- Carries one pedal of a cross trainer between the crank and a swinging arm.
- Datum: crank pin axis; distances run forward along the arm.
- Rear: a sleeve, 25 mm across, turns on the crank pin. A strap welded to it reaches forward to 54 mm, with a 25.8 mm opening between its upper and lower legs and an upright M8 bolt at 40 mm.
- Pedal: sits on top, between two rails 40.6 mm apart, with upright M8 bolts at 264 and 544 mm.
- Front: a 36 mm wide steel fork, centred at 782 mm, is fixed underneath for good.
- Load: 1,080 N, anywhere between the pedal bolts. Both ends are free to pivot.
- Bolts must stay tight for years.
- Two per machine, 60,000 a year; sweat drips on it.

This is a beam on two pivots, and its weak place is a pedal bolt hole. With the whole load over the rear one, the moment is 1,080 x 264 x 518 / 782 = 189 N m. A 40 x 25 mm box tube with 2 mm walls has about 1,370 mm³ left there, which gives 138 MPa against the 235 of S235.

The section also fits the neighbours: 25 mm slides into the strap and 40 mm between the pedal's rails.

Bolts through a thin box would crush it and work loose. Each 9 mm bolt hole therefore opens to 12.2 mm in the top wall only, so that a spacer can drop in and stand on the bottom wall.

The tube starts at 19 mm, clear of the sleeve, and ends flush with the fork at 800 mm. It needs only sawing and drilling, then welding and powder coat.

The model, in CadQuery:

```python
"""Pedal arm."""

import cadquery as cq

LINK = 782
ARM_W, ARM_H, ARM_WALL, ARM_FROM = 40, 25, 2, 19  # wall
FORK_W = 36
STRAP_BOLT = 40
PEDAL_AT = 404
PEDAL_BOLTS = 280
ARM_TO = LINK + FORK_W / 2
SPACER_HOLE = 12.2

ARM_BOLTS = (STRAP_BOLT, PEDAL_AT - PEDAL_BOLTS / 2, PEDAL_AT + PEDAL_BOLTS / 2)


def rounded_bar(w, h, radius):
    return (
        cq.Workplane("YZ", origin=(ARM_FROM, 0, 0))
        .rect(w, h)
        .extrude(ARM_TO - ARM_FROM)
        .edges("|X")
        .fillet(radius)
    )


blank = rounded_bar(ARM_W, ARM_H, ARM_WALL + 1).cut(
    rounded_bar(ARM_W - 2 * ARM_WALL, ARM_H - 2 * ARM_WALL, 1)
)

result = (
    blank.copyWorkplane(cq.Workplane("XY", origin=(0, 0, ARM_H / 2)))
    .pushPoints([(x, 0) for x in ARM_BOLTS])
    .cboreHole(9, SPACER_HOLE, 5)
)
```
